- Lets a two-blade rotor rock up to 6 degrees on its hub, and passes lift and drive torque between them.
- Datum: the point where mast, pin and blade spindle axes cross, all at right angles.
- Hub: two PTFE-lined bushes, 25 mm bore and 10 mm long, their outer ends 21 mm either side of the datum.
- Spindle: 15 mm nominal, ground 0.02 mm under, passing through the pin at the datum.
- Worst torque about the mast: 70 N m. Lift: up to 700 N.
- The blades' pulls balance within the spindle.
- Outdoors, with no regular greasing.
- One to a machine, 300 a year.

Torque is the load that counts. The bushes' centres are 32 mm apart, so 70 N m puts 70 / 0.032 = 2,190 N on each, or about 9 MPa on the lining.

The pin is weakest where the 15 mm spindle hole crosses it, with 5 mm of metal above and below. There the section modulus is about 300 mm³, and 35 N m gives at most 120 MPa. 7075-T6 carries that with a wide margin and saves weight over steel.

I turn it to 24.96 mm, for 0.04 mm of play in the bushes, and ream the cross hole. The dry lining needs no grease; its wear on plain aluminium is to be tested. The pin is 44 mm long and stands 1 mm proud of each bush, so the whole lining is used. It needs no clip, because the spindle through it keeps it in place.

The part in build123d (millimetres):

```python
"""Teeter pin. The origin is the datum; z is the pin's axis, x the spindle's and y the mast's."""

import math
from build123d import *

TEETER_D = 25
HUB_SIDE = 21
SPINDLE_D = 15
X, Y, Z = Vector(1, 0, 0), Vector(0, 1, 0), Vector(0, 0, 1)
CUT = Mode.SUBTRACT


def at(point, z=Z, x=None):
    """A place: its origin, and where its z and x axes point."""
    z = Vector(z).normalized()
    x = Vector(x) if x is not None else (X if abs(z.X) < 0.9 else Y)
    return Plane(Vector(point), x_dir=x - z * x.dot(z), z_dir=z).location


def outline(corners, plane=Plane.XY):
    """A face from corners (x, y) or (x, y, radius)."""
    points, runs = [Vector(c[:2]) for c in corners], []
    for i, (corner, p) in enumerate(zip(corners, points)):
        a, b = (points[i - 1] - p).normalized(), (points[(i + 1) % len(points)] - p).normalized()
        half, r = math.radians(a.get_angle(b)) / 2, sum(corner[2:])
        runs.append([p + a * r / math.tan(half), p + (a + b).normalized() * (r / math.sin(half) - r), p + b * r / math.tan(half)] if r else [p])
    edges = []
    for run, following in zip(runs, runs[1:] + runs[:1]):
        edges += [Edge.make_three_point_arc(*run)] if len(run) == 3 else []
        edges += [Edge.make_line(run[-1], following[0])] if (run[-1] - following[0]).length > 1e-6 else []
    return Face(Wire(edges)).transform_shape(plane.reverse_transform)


def bosses(d, length, points, way=Z, mode=Mode.ADD):
    add([Solid.make_cylinder(d / 2, length, Plane(at(p, way))) for p in points], mode=mode)


def holes(d, depth, points, way=Z):
    bosses(d, depth, points, way, CUT)


def turned(outside, inside=(), edge=0.5):
    """Revolves steps (diameter, from, to) about z; outer corners get a lead-in chamfer."""
    inside = inside or [(0, outside[0][1], outside[-1][2])]
    points = [Vector(d / 2, z) for d, *ends in outside for z in ends] + [Vector(d / 2, z) for d, *ends in inside for z in ends][::-1]
    corners = []
    for i, p in enumerate(points):
        a, b = points[i - 1] - p, points[(i + 1) % len(points)] - p
        broken = edge and a.cross(b).Z < 0 and min(a.length, b.length) > 2.2 * edge and (i < 2 * len(outside) or p.X >= 4)
        corners += [p + a.normalized() * edge, p + b.normalized() * edge] if broken else [p]
    revolve(outline([(p.X, p.Y) for p in corners], Plane.XZ), Axis.Z)


# Takes lift from the spindle to the hub, and drive torque from the hub to the spindle
with BuildPart() as teeter:
    turned([(TEETER_D - 0.04, -HUB_SIDE - 1, HUB_SIDE + 1)])
    holes(SPINDLE_D, 2 * TEETER_D, [(-TEETER_D, 0, 0)], X)

result = teeter.part
```
